This wheel takes the drive from a 14-tooth pinion, module 0.3, shift +0.3, on an axis 9.6 mm away and must turn at 14/50 of its speed, passing 0.11 N m at stall to a smaller pinion fixed in its middle. Heights are from the wheel's lower face: the driving pinion's teeth reach 1.7 mm, and on its axis another gear of 7.3 mm diameter starts at 1.95; a fixed boss of 4.8 mm diameter with a 3.2 mm washer on top fills the middle up to 1.45. The inner pinion's end, cut to 5.04 mm over its 12 teeth of module 0.4 and shift +0.3, root 4.04, occupies 1.5 to 4.0. It runs greased at about 2,600 rpm; make 1,500 a year.

The speed ratio fixes 50 teeth, and a shift of -0.3 keeps the 9.6 mm centres. The teeth are 1.5 mm wide: that stays within the driving pinion and leaves 0.45 mm below the gear above the rim.

The boss takes up the whole thickness of the disc in the middle, so the disc has nothing left to grip the pinion. I recess it 5.4 mm across and 1.5 deep, 0.3 mm a side clear of the boss, and add a hub 7.5 mm across and 2.5 tall above it. The full 2.5 mm of the pinion's end is held there.

The hole is broached as a 12-slot star, 5.00 mm over the slots, so the pinion is 0.04 mm tight, with 1.25 mm of hub outside it. Material is 16MnCr5, hobbed, with case-hardened teeth. The hole is kept free of the hard case, which could crack in pressing.

The model, in CadQuery:

```python
"""Second wheel."""

import math
import cadquery as cq

PRESSURE_ANGLE = 20
BACKLASH = {0.3: 0.02, 0.4: 0.015, 0.5: 0.012}  # of each gear, by its module
WHEEL_2 = (0.3, 50, -0.3)
PINION_2 = (0.4, 12, 0.3)
BOSS_H = 1.5
PRESS = 0.02
WHEEL_2_T = 1.5
HUB_2_D, HUB_2_H, CUP_2_D = 7.5, 2.5, 5.4  # the wheel is cupped over the fixed boss
STUB_2 = (4.3, 5)
TOOTH_EDGE = 0.1


def polar(radius, angle):
    return radius * math.cos(math.radians(angle)), radius * math.sin(math.radians(angle))


def tip_d(gear):
    module, teeth, shift = gear
    return module * (teeth + 2 + 2 * shift)


def root_d(gear):
    module, teeth, shift = gear
    return module * (teeth - 2.5 + 2 * shift)


def half_tooth(gear, radius):
    """Half the angle that an involute tooth takes at that radius."""
    module, teeth, shift = gear
    alpha = math.radians(PRESSURE_ANGLE)
    base = module * teeth / 2 * math.cos(alpha)
    local = math.acos(min(base / radius, 1))
    thickness = module * (math.pi / 2 + 2 * shift * math.tan(alpha)) - BACKLASH[module]
    return math.degrees(thickness / (module * teeth) + math.tan(alpha) - alpha - math.tan(local) + local)


def toothed(gear, inner=None, outer=None, thinner=0.0):
    """The outline of a spur gear with rounded roots, or cut off between two diameters; a tooth lies on +x."""
    module, teeth, _ = gear
    low, high = (inner or root_d(gear)) / 2, (outer or tip_d(gear)) / 2
    foot = low if inner else low + module / 4
    flank = [(r, half_tooth(gear, r) - math.degrees(thinner / 2 / r)) for r in (foot, (foot + high) / 2, high)]
    outline = cq.Workplane("XY").moveTo(*polar(foot, -flank[0][1]))
    for k in range(teeth):
        at, pitch = k * 360 / teeth, 360 / teeth
        rising = [polar(r, at - half) for r, half in flank]
        falling = [polar(r, at + half) for r, half in reversed(flank)]
        outline = (
            outline.threePointArc(*rising[1:])
            .threePointArc(polar(high, at), falling[0])
            .threePointArc(*falling[1:])
            .threePointArc(polar(low, at + pitch / 2), polar(foot, at + pitch - flank[0][1]))
        )
    return outline.close()


def turned(profile):
    """A round piece, from the (diameter, height) corners of its half section."""
    return (
        cq.Workplane("XZ")
        .polyline([(d / 2, z) for d, z in profile])
        .close()
        .revolve(360, (0, 0, 0), (0, 1, 0))
    )


def blank(d, length, bore=0.0):
    """Profile of a plain gear blank with broken tooth ends."""
    return [(bore, 0), (d - 2 * TOOTH_EDGE, 0), (d, TOOTH_EDGE), (d, length - TOOTH_EDGE), (d - 2 * TOOTH_EDGE, length), (bore, length)]


WHEEL_2_PROFILE = [*blank(tip_d(WHEEL_2), WHEEL_2_T, STUB_2[0])[:5], (HUB_2_D, WHEEL_2_T), *blank(HUB_2_D, WHEEL_2_T + HUB_2_H, STUB_2[0])[3:]]


def tooth_gaps(gear, face):
    """What the hob takes from a blank."""
    outer = tip_d(gear) + TOOTH_EDGE / 2
    teeth = toothed(gear, outer=outer).extrude(face)
    return cq.Workplane("XY").circle(outer).extrude(face).cut(teeth)


def star(pinion, stub):
    """A wheel's hole, which takes the stub teeth of its pinion."""
    return toothed(pinion, stub[0] - PRESS, stub[1], PRESS)


result = (
    turned(WHEEL_2_PROFILE)
    .cut(tooth_gaps(WHEEL_2, WHEEL_2_T))
    .cut(cq.Workplane("XY").circle(CUP_2_D / 2).extrude(BOSS_H))
    .cut(star(PINION_2, STUB_2).extrude(WHEEL_2_T + HUB_2_H))
)
```
